Design the rear insert of a panel-mounted network socket. It supports eight wire contacts, guides a wire cap and holds the panel's lower edge. Datum: middle of the socket's front face, y rearward, z up, mm.

- Contacts: 3 wide, 0.4 thick, y 16.3 to 21.8, at x -3.9 and 1.3 (z 4.85, -5.65) and x -1.3 and 3.9 (z 5.65, -4.85). Wires up to 1.4 thick cross them along z, centred near y 19.9.
- The cap slides on from behind and straddles each row with 3.7 between its rails. A peg at x 4.55 to 5.75, 1.6 high, marks its right way round.
- The body has side windows, y 12.5 to 14, |z| up to 2.3, starting at |x| 7.25. Snap in there, and keep the board (rear face y 16.3) in place.
- Keep clear of the body's four cheeks (|x| 6.05 to 7.25, |z| 3.4 to 9.5, back to y 18.4) and of the soldered spring tails behind the board (|x| up to 3.8, |z| 3.25 to 3.55, back to y 16.9). Close the slot that the upper lever leaves above you, y 16.6 to 17.7, from below z 9.5.
- Panel: y 8.2 to 9.7, lower edge z -11.3. Finger release under 30 N. Your way down to that edge is a lever's window 11.6 wide, y 16.6 to 19.3.

V-0; 1,000,000 a year.

Thin walls beside the contacts, snap arms and a latch that bends in use ask for a tough plastic: PC V-0, moulded in two halves along the contacts. Everything, the latch included, is open along that pull.

Two rows of towers, 3.5 thick, fit between the cap's rails with 0.1 a side. Slots 0.55 wide near the board and 0.5 above back the contacts' faces, and wire ways 1.4 wide cross them. A key at x -6 to -4.5 blocks the cap's peg if the cap is turned round.

Snap arms bend by 0.45 to pass into the windows. They are 1.15 thick and 7.05 long, so the strain is 1.5 × 1.15 × 0.45 / 7.05² = 1.6 %, once. Pads keep the board in place, with 0.15 of play at the barbs.

The latch is a beam about 1.3 thick on a post, 11 wide at the root. It lies 0.4 below the panel's edge when free, so it stays preloaded. Its 0.8 barb has a curved ramp, which stays flat under the edge as the beam bends. Beam and post together give about 0.12 per newton at the barb, so release, 0.4 + 0.8 = 1.2 up, takes about 10 N.

The model, in FreeCAD:

```python
"""IDC housing."""

import math

import FreeCAD as App
import Part
from FreeCAD import Vector

DRAFT = 0.5
WALL, EDGE_R = 1.2, 0.3
PLAY, SNAP_PLAY = 0.1, 0.15  # between mouldings: a side, and behind a catch
NOSE_W, NOSE_H, HOUSING_L = 14.5, 16, 16.6
PANEL_FRONT = 8.2
APERTURE_H = 19.3
WINDOW_Y = (12.5, 14)
WINDOW_Z = 2.3
CHEEK_Y = 18.4
WING_X = 8.6
WING_Z = 10
BOARD_W = 11.7
BOARD_T = 1.2
BOARD_Y = 15.1
IDC_PITCH = 2.6
IDC_ROW = 5.25
IDC_STAGGER = 0.4
IDC_W = 3
IDC_T = 0.4
IDC_MOUTH_W = 1.8
LEAD_IN = 0.25
TOWER_T, TOWER_TOP, TOWER_X, WIRE_D, WIRE_MAX, WIRE_Y = 3.5, 22.1, 7.1, 1, 1.4, 19.9
ARM_X, BARB_OUT, KEY_X, KEY_W, BASE_RECESS, PAD_W = 5.9, 0.45, 4.5, 1.6, 0.4, 2.6
BOARD_BACK, BASE_Y, BAR_Y, STUFFER_Y = BOARD_Y + BOARD_T, HOUSING_L + PLAY, TOWER_TOP - WALL, WIRE_Y + WIRE_D / 2
SLOT_FLOOR = STUFFER_Y - WIRE_MAX
TONGUE_W, TONGUE_Z = 11.6, 9.3
LATCH_TIP_W, LATCH_ROOT_W, LATCH_T, LATCH_BARB = 9.5, 11, 1.3, 0.8
LATCH_TIP, LATCH_TIP_T, LATCH_RAMP_R = 5.9, 0.2, 6
POST_T = 1.3
LATCH_PRELOAD = 0.4
LATCH_RISE = 0.2
LATCH_R = 0.5
LATCH_Z, POST_BACK = NOSE_H / 2 - APERTURE_H - LATCH_PRELOAD, BASE_Y + POST_T
LIFT = LATCH_BARB - LATCH_Z
IDC_X = [(k - 1.5) * IDC_PITCH for k in range(4)]
IDC_PLACES = [(x, row - IDC_STAGGER * (-1) ** k) for row in (-IDC_ROW, IDC_ROW) for k, x in enumerate(IDC_X)]
FRONT = -1  # towards -y
REAR = 1  # towards +y
YZ = Vector(1, 0, 0)
XY = Vector(0, 0, 1)


def span(size, middle=0):
    return middle - size / 2, middle + size / 2


def block(x, y, z, narrows=None):
    """A box between the limits x, y and z, drafted so that it narrows in the direction given."""
    dx, dy, dz = x[1] - x[0], y[1] - y[0], z[1] - z[0]
    if narrows is None:
        return Part.makeBox(dx, dy, dz, Vector(x[0], y[0], z[0]))
    inset = dy * math.tan(math.radians(DRAFT))
    front, rear = (inset, 0) if narrows == FRONT else (0, inset)
    return Part.makeWedge(
        x[0] + front, y[0], z[0] + front, z[0] + rear, x[0] + rear,
        x[1] - front, y[1], z[1] - front, z[1] - rear, x[1] - rear,
    )


def prism(points, direction):
    """The closed polygon through the points, extruded."""
    return Part.Face(Part.makePolygon(points + points[:1])).extrude(direction)


def with_mirror(shape, normal):
    """The shape and its mirror image in the plane through the origin."""
    return shape.fuse(shape.mirror(Vector(0, 0, 0), normal))


def nearest_edge(shape, point):
    return min(shape.Edges, key=lambda edge: edge.CenterOfMass.distanceToPoint(point))


def panel_latch():
    """A tapered cantilever on a post that comes out through the lower lever's window. Its barb's ramp begins inside the aperture,
    and is curved so that it stays flat under the panel's edge as the latch bends.
    It holds the socket up in the panel with 3 N, and gives 0.1 for each further newton."""
    root, barb, foot = LATCH_Z + LATCH_RISE, LATCH_Z - LATCH_BARB, -IDC_ROW - TOWER_T / 2 + PLAY
    points = [Vector(-LATCH_ROOT_W, y, z) for y, z in [
        (PANEL_FRONT - PLAY, barb), (PANEL_FRONT, barb), (PANEL_FRONT, LATCH_Z), (POST_BACK, root), (POST_BACK, foot), (BASE_Y, foot),
        (BASE_Y, root + WALL), (LATCH_TIP, LATCH_Z + LATCH_T), (LATCH_TIP, LATCH_Z + LATCH_T - LATCH_TIP_T),
    ]]
    start, end = points[-1], points[0]
    chord = end - start
    sagitta = LATCH_RAMP_R - math.sqrt(LATCH_RAMP_R ** 2 - (chord.Length / 2) ** 2)
    outward = Vector(0, chord.z, -chord.y).normalize()
    ramp = Part.Arc(start, (start + end) * 0.5 + outward * sagitta, end).toShape()
    outline = Part.Wire(Part.makePolygon(points).Edges + [ramp])
    side = Part.Face(outline).extrude(Vector(2 * LATCH_ROOT_W, 0, 0))
    side = side.makeFillet(LATCH_R + WALL, [nearest_edge(side, Vector(0, POST_BACK, root))])
    side = side.makeFillet(LATCH_R, [nearest_edge(side, Vector(0, BASE_Y, root + WALL))])
    plan = prism([Vector(x, y, 0) for x, y in [
        (LATCH_TIP_W / 2, LATCH_TIP), (LATCH_ROOT_W / 2, BASE_Y), (LATCH_ROOT_W / 2, POST_BACK),
        (-LATCH_ROOT_W / 2, POST_BACK), (-LATCH_ROOT_W / 2, BASE_Y), (-LATCH_TIP_W / 2, LATCH_TIP),
    ]], Vector(0, 0, -LIFT))
    return side.common(plan)


def snap_arm():
    tip, catch, barb = WINDOW_Y[0] + SNAP_PLAY, WINDOW_Y[1] - SNAP_PLAY, NOSE_W / 2 + BARB_OUT
    arm = prism([Vector(x, y, -WINDOW_Z) for x, y in [
        (ARM_X - PLAY / 2, BAR_Y), (ARM_X + PLAY / 2, tip), (TOWER_X, tip), (barb, catch - EDGE_R),
        (barb, catch), (TOWER_X, catch), (TOWER_X - PLAY, BAR_Y),
    ]], Vector(0, 0, 2 * WINDOW_Z))
    return arm.common(block(span(2 * WING_X), (tip, BAR_Y), span(2 * WINDOW_Z - PLAY), FRONT))


def cheek_rooms():
    room = block((BOARD_W / 2, WING_X), (BASE_Y, CHEEK_Y + 2 * PLAY), (WINDOW_Z + EDGE_R, WING_Z), REAR)
    return with_mirror(with_mirror(room, YZ), XY)


def tail_room():
    """A recess in the base for the springs' soldered tails."""
    return block(span(2 * (KEY_X - PLAY)), (BASE_Y, BASE_Y + BASE_RECESS), span(2 * IDC_ROW - PAD_W))


tower = span(TOWER_T, IDC_ROW)

# Side walls, each with a snap arm on a cross bar, and the key for the cap
housing = with_mirror(block((ARM_X - PLAY / 2, TOWER_X), (BASE_Y, TOWER_TOP), span(2 * IDC_ROW), REAR), YZ)
housing = housing.cut(block(span(NOSE_W), (BASE_Y, BAR_Y), span(2 * WINDOW_Z + 2), REAR))
housing = housing.fuse(with_mirror(snap_arm(), YZ))
housing = housing.fuse(block((-ARM_X - PLAY, -KEY_X), (BAR_Y, TOWER_TOP), span(KEY_W)))

# Base, and two pads that keep the board on its seats
pad = block(span(BOARD_W), (BOARD_BACK, BASE_Y), span(PAD_W, IDC_ROW))
housing = housing.fuse(block(span(2 * (KEY_X - PLAY)), (BASE_Y, BASE_Y + BASE_RECESS + WALL), span(2 * IDC_ROW)))
housing = housing.fuse(with_mirror(pad, XY))

# Tongue that closes the upper lever's slot from below, and the panel latch
housing = housing.fuse(block(span(TONGUE_W), (BASE_Y, BASE_Y + WALL), (IDC_ROW, TONGUE_Z)))
housing = housing.fuse(panel_latch())

# Two rows of towers, slotted for the blades and across them for the wires, with lead-ins for blades, wires and cap
towers = block(span(2 * TOWER_X), (BASE_Y, TOWER_TOP), tower, REAR)
long_edges = [e for e in towers.Edges if e.CenterOfMass.y > TOWER_TOP - 0.001 and e.Length > TOWER_T]
towers = with_mirror(towers.makeChamfer(LEAD_IN, long_edges), XY)
housing = housing.fuse(towers).cut(cheek_rooms()).cut(tail_room())
for x, z in IDC_PLACES:
    r = IDC_T / 2 + PLAY + LEAD_IN
    mouth = prism(
        [Vector(x - IDC_MOUTH_W / 2, BOARD_BACK + dy, z + dz) for dy, dz in [(r, 0), (0, r), (-r, 0), (0, -r)]],
        Vector(IDC_MOUTH_W, 0, 0),
    )
    housing = housing.cut(block(span(IDC_W + 1.5 * PLAY, x), (BOARD_BACK, SLOT_FLOOR), span(IDC_T + 1.5 * PLAY, z), REAR))
    housing = housing.cut(block(span(IDC_W - 1.5 * PLAY, x), (SLOT_FLOOR, TOWER_TOP), span(IDC_T + PLAY, z)))
    housing = housing.cut(mouth)
for x in IDC_X:
    r = WIRE_MAX / 2 + LEAD_IN
    lead_in = prism(
        [Vector(x + dx, TOWER_TOP + dy, -tower[1]) for dx, dy in [(r, 0), (0, r), (-r, 0), (0, -r)]],
        Vector(0, 0, 2 * tower[1]),
    )
    housing = housing.cut(block(span(WIRE_MAX, x), span(2 * (TOWER_TOP - SLOT_FLOOR), TOWER_TOP), span(2 * tower[1])))
    housing = housing.cut(lead_in)

result = housing.removeSplitter()
Part.show(result)
```
